The gearbox that raises a toy's arm needs its last compound gear: it takes a 4:1 step in and passes another 4:1 step out.

It turns freely on a fixed 2 mm steel pin, between the end of the box's first compound gear, which turns on the same pin, at z = −0.1 and a fixed stop at 7.9 mm. All gears have module 0.5 and a 25° pressure angle, with a profile shift of +0.2 on the 10-tooth pinions and −0.2 on the 40-tooth wheels, and both mates turn on one axis, 12.5 mm away.

- Driving pinion: 10 teeth, from z = −0.4 to 2.9.
- Driven gear: 40 teeth, from z = 3.0 to 7.8.

A slipping clutch behind the driven gear limits its torque to about 0.2 N m, in both directions. The arm reaches that limit whenever a child forces it. The box is greased and closed. Make 50,000 a year.

At the clutch's limit the output teeth carry 0.2 N m / 10 mm = 20 N, four times the load on the input side. That decides the shape: a 40-tooth wheel only 2.2 mm wide, and a long 10-tooth pinion that covers the driven gear's full 4.8 mm.

Tooth stress is then about 20 / (4.8 × 0.5 × 0.28) = 30 MPa. On a 2.2 mm face it would be 65 MPa, at acetal's limit.

Acetal suits the steel pin and greased teeth, and moulding gives both gears in one piece. The bore is 2.1 mm, with about 0.9 mm of material left under the pinion's roots.

A thin collar, 6.3 mm across, joins the pinion teeth at their foot. It stops at z = 2.8, 0.2 mm short of the driven gear. A 0.4 mm hub under the wheel takes the end thrust on a small ring. The whole is 7.8 mm long, with 0.2 mm of end play, or 0.3 mm when the first compound gear slides back the 0.1 mm to its own seat.

The model, in build123d:

```python
"""Lift final gear. Its long pinion drives the clutch's gear, and is shrouded at its foot"""

from math import acos, copysign, cos, degrees, pi, radians, sin, tan
from build123d import *

DRAFT = 1
FINE_DRAFT = 0.6
LEAD_IN = 0.3
MODULE = 0.5
PRESSURE_ANGLE = 25
LIFT_TEETH = (10, 40, 0.2)
GEAR_STEP = 3
GEAR_HUB = 0.4
GEAR_FACE = 2.2
GEAR_L = 5.9
GEAR_BORE = 2.1
PLAY = 0.2
LIFT_FACE = 4.8


def polar(r, angle, about=(0, 0)):
    return about[0] + r * cos(radians(angle)), about[1] + r * sin(radians(angle))


CUT = Mode.SUBTRACT


def inset(sketch, amount):
    with BuildSketch() as smaller:
        add(sketch)
        offset(amount=-amount, kind=Kind.INTERSECTION)
    return smaller.sketch


def taper(sketch, z0, z1, mode=Mode.ADD, draft=DRAFT, plane=Plane.XY):
    """Extrudes a sketch from z0 to z1 over the plane; it narrows toward z1 by the draft, or widens if that is negative."""
    if draft < 0:
        sketch, z0, z1, draft = inset(sketch, abs(z1 - z0) * tan(radians(draft))), z1, z0, -draft
    with BuildPart(mode=Mode.PRIVATE) as feature:
        extrude(sketch, abs(z1 - z0), dir=(0, 0, 1), taper=draft)
        if z1 < z0:
            mirror(about=Plane.XY, mode=Mode.REPLACE)
    add(plane.offset(z0).location * feature.part, mode=mode)


def circles(points, d):
    with BuildSketch() as sketch:
        with Locations(*points):
            Circle(d / 2)
    return sketch.sketch


def boss(points, d, z0, z1, mode=Mode.ADD, draft=FINE_DRAFT, plane=Plane.XY):
    taper(circles(points, d), z0, z1, mode, draft, plane)


def bore(points, d, z0, z1, draft=0, plane=Plane.XY):
    boss(points, d, z0, z1, CUT, draft, plane)


def lead_in(points, d, z, toward, plane=Plane.XY):
    """Chamfers the mouth at z of holes that run toward another height."""
    bore(points, d + 2 * LEAD_IN, z, z + copysign(LEAD_IN + 0.1, toward - z), 45, plane)


def pin_seat(points, d, mouth, end):
    """Straight holes that grip or guide a pin, with a lead-in."""
    bore(points, d, mouth, end)
    lead_in(points, d, mouth, end)


def tip_radius(teeth, small, module=MODULE):
    return module * (teeth[0] / 2 + 0.9 + teeth[2] if small else teeth[1] / 2 + 0.95 - teeth[2])


def gear(teeth, small, module=MODULE):
    """Involute outline of a pair's pinion (small) or wheel, with fully rounded roots, a tooth on +x and 0.1 of backlash in the pair."""
    count, shift, thinning = (teeth[0], teeth[2], 0.06) if small else (teeth[1], -teeth[2], 0.04)
    pitch, pressure = module * count / 2, radians(PRESSURE_ANGLE)
    base, root, tip = pitch * cos(pressure), pitch - module * (1.25 - shift), tip_radius(teeth, small, module)
    involute = lambda angle: tan(angle) - angle
    half = lambda r: degrees((pi / 2 + 2 * shift * tan(pressure) - thinning / module) / count + involute(pressure) - involute(acos(min(1, base / r))))
    foot = max(base, root + 0.25 * module)
    with BuildLine(mode=Mode.PRIVATE) as tooth:
        for side in (-1, 1):
            ThreePointArc(*[polar(r, side * half(r)) for r in (foot, (foot + tip) / 2, tip)])
        Line(polar(tip, -half(tip)), polar(tip, half(tip)))
        ThreePointArc(polar(foot, half(foot)), polar(root, 180 / count), polar(foot, 360 / count - half(foot)))
    with BuildSketch() as sketch:
        make_face([Rot(0, 0, 360 * k / count) * edge for k in range(count) for edge in tooth.edges()])
    return sketch.sketch


O = [(0, 0)]


def compound_gear(teeth, length=GEAR_L):
    with BuildPart() as piece:
        boss(O, 4, 0, GEAR_HUB, draft=0)
        taper(gear(teeth, False), GEAR_HUB, GEAR_HUB + GEAR_FACE, draft=0)
        taper(gear(teeth, True), GEAR_HUB + GEAR_FACE, length, draft=0)
        pin_seat(O, GEAR_BORE, 0, length)
    return piece.part


with BuildPart() as piece:
    add(compound_gear(LIFT_TEETH, GEAR_STEP + LIFT_FACE))
    boss(O, 2 * tip_radius(LIFT_TEETH, True) + PLAY, GEAR_HUB + GEAR_FACE, GEAR_STEP - PLAY, draft=0)
    bore(O, GEAR_BORE, GEAR_HUB, GEAR_STEP)

result = piece.part
```
